Each rotor of a toy quadcopter is driven through one gear stage, and this is the small gear on the motor. All heights are from the motor can's end face: the 1 mm shaft, knurled at its end, stands 5 mm out, and a boss round it is 0.5 mm high. The mating wheel is acetal, with 60 teeth of module 0.3 and 20 degrees pressure angle, its axis 10.5 mm away and its teeth between 2.2 and 3.7 mm up. The rotor should turn at 7,000 rpm when the motor does about 47,000. Peak torque on the shaft is 1.1 mN m. The mesh is greased and open to some dust; 800,000 are needed a year.

47,000 / 7,000 is 6.7, so with 60 teeth on the wheel this gear has 9. Standard centres would be 0.3 × 69 / 2 = 10.35 mm; they are 10.5 mm, so there is room to shift the teeth outward by 0.4 of the module. That removes most of the undercut that 9 teeth would suffer, and leaves 0.6 mm of wall between bore and tooth root.

Tooth force is only 1.1 / 1.37 = 0.8 N, which acetal carries. At 800,000 a year moulding beats cutting brass.

The bore is 0.98 mm, a press fit on the shaft along the full 3.4 mm length. The gear sits 0.7 mm above the can, clear of the boss, and its teeth overlap the wheel at both ends. A collar, 3.7 mm across and 0.8 mm high, runs below the wheel and gives the gate a place away from the teeth.

CAD program (OpenSCAD, mm):

```openscad
// Pinion. z = 0 is the collar's underside, 0.7 above the motor can's end face.

$fn = 96;

MODULE = 0.3;
PINION_TEETH = 9;
PINION_SHIFT = 0.4;
PINION_L = 3.4;
PINION_BORE = 0.98;
PINION_COLLAR = [3.7, 0.8];  // diameter, height
eps = 0.01;

function polar(r, angle) = r * [cos(angle), sin(angle)];

function involute(a) = tan(a) - a * PI / 180;

// Points on the arc from a through b to c.
function arc(a, b, c, steps = 16) =
    let (
        u = b - a,
        v = c - a,
        centre = a + [v.y * (u * u) - u.y * (v * v), u.x * (v * v) - v.x * (u * u)] / (2 * cross(u, v)),
        p = a - centre,
        q = c - centre,
        sweep = atan2(cross(p, q), p * q)
    )
    [for (i = [0:steps])
        let (t = sweep * i / steps)
        centre + [p.x * cos(t) - p.y * sin(t), p.x * sin(t) + p.y * cos(t)]];

// An involute gear's outline, 20 degrees pressure angle, with a tooth on +x.
module toothed(teeth, shift = 0) {
    pitch = MODULE * teeth / 2;
    alpha = 20;
    base = pitch * cos(alpha);
    tip = pitch + MODULE * (1 + shift);
    root = pitch - MODULE * (1.25 - shift);
    thick = MODULE * (PI / 2 + 2 * shift * tan(alpha));
    start = max(base, root);
    middle = (start + tip) / 2;

    // Half the tooth's angle at radius r
    function half(r) =
        (thick / (2 * pitch) + involute(alpha) - involute(acos(min(base / r, 1)))) * 180 / PI;

    rise = arc(polar(start, -half(start)), polar(middle, -half(middle)), polar(tip, -half(tip)));
    fall = arc(polar(tip, half(tip)), polar(middle, half(middle)), polar(start, half(start)));
    tooth = concat([polar(root, -half(root))], rise, fall, [polar(root, half(root))]);

    polygon([
        for (k = [0:teeth - 1])
            let (a = 360 * k / teeth)
            for (p = tooth)
                [p.x * cos(a) - p.y * sin(a), p.x * sin(a) + p.y * cos(a)]
    ]);
}

module pinion() {
    difference() {
        union() {
            linear_extrude(PINION_L)
                toothed(PINION_TEETH, PINION_SHIFT);
            cylinder(d = PINION_COLLAR[0], h = PINION_COLLAR[1]);
        }
        translate([0, 0, -eps])
            cylinder(d = PINION_BORE, h = PINION_L + 2 * eps);
    }
}

pinion();
```
